A flat thruster bracket has to bolt to the side of a round hoop, and this piece makes up the difference. The hoop has an outside radius of 134 mm and is 40 mm wide. The bracket is 6 mm thick and 38 mm wide, and its inner face stands 137 mm from the hoop's axis. Four M5 screws pass through bracket and seat into threads in the hoop, 9 mm either side of the hoop's middle, 2 and 22 mm below its axis. Centred among them, the bracket has a 13 mm hole that may be used to locate it. The thruster pushes with 45 N either way, 101 mm below the axis. Twenty a year are needed, for use in sea water.

One face must be flat and the other a 134 mm radius, with only 3 mm between them at the axis. The seat is milled from 6061-T6 and anodised against the sea.

It is 38 mm wide, as the bracket, and 40 mm high, from 7 mm above the axis to 33 mm below. Its thickness grows from 3 mm at the axis to about 7 mm at the lower edge. The screws clamp it over the full curve, so the hoop isn't pulled flat.

A round boss of 12.6 mm fits the bracket's 13 mm hole with 0.2 mm all round. It keeps the seat centred on the bracket while the screws are started; until they bite, both must be held against the hoop by hand. The thrust acts 89 mm below the screws' centre and turns the joint with 45 × 0.089 = 4 N m, or 4,000 / (4 × 13.5) = 74 N at each screw, which clamping carries easily.

CAD program (FreeCAD, mm):

```python
"""Bracket seat."""

import FreeCAD as App
import Part
from FreeCAD import Vector

CLEAR = {3: 3.4, 4: 4.5, 5: 5.5, 6: 6.6, 8: 9}
CAGE_R = 123
CHANNEL_T = 3
HOOP_W = 40
HOOP_T = 8
CHANNEL_R = CAGE_R + CHANNEL_T
HOOP_R = CHANNEL_R + HOOP_T
HOOP_HOLE_X = (11, 29)
BRACKET_Y = 137
BRACKET_T = 6
BRACKET_W = 38
BRACKET_SCREW_Z = (-22, -2)
BRACKET_PILOT_D = 13
SEAT_Z = (-33, 7)


def sideways(x, y, z):
    """A place whose Z points away from the centre plane."""
    return App.Placement(Vector(x, y, z), App.Rotation(Vector(1, 0, 0), -90 if y > 0 else 90))


def block(x, y, z):
    return Part.makeBox(x[1] - x[0], y[1] - y[0], z[1] - z[0], Vector(x[0], y[0], z[0]))


def drilled(shape, places, d, depth, above=1):
    drill = Part.makeCylinder(d / 2, depth + above, Vector(0, 0, -depth))
    return shape.cut([drill.transformed(place.toMatrix()) for place in places])


SEAT_HOLES = [sideways(x - HOOP_W / 2, BRACKET_Y, z) for x in HOOP_HOLE_X for z in BRACKET_SCREW_Z]

seat = block((-BRACKET_W / 2, BRACKET_W / 2), (CHANNEL_R, BRACKET_Y), SEAT_Z)
pilot = Part.makeCylinder(BRACKET_PILOT_D / 2 - 0.2, BRACKET_T)  # pilot for the bracket
pilot.Placement = sideways(0, BRACKET_Y, sum(BRACKET_SCREW_Z) / 2)
seat = seat.fuse(pilot).removeSplitter()
seat = seat.cut(Part.makeCylinder(HOOP_R, HOOP_W, Vector(-HOOP_W / 2, 0, 0), Vector(1, 0, 0)))
seat = drilled(seat, SEAT_HOLES, CLEAR[5], 12)

result = seat
Part.show(result)
```
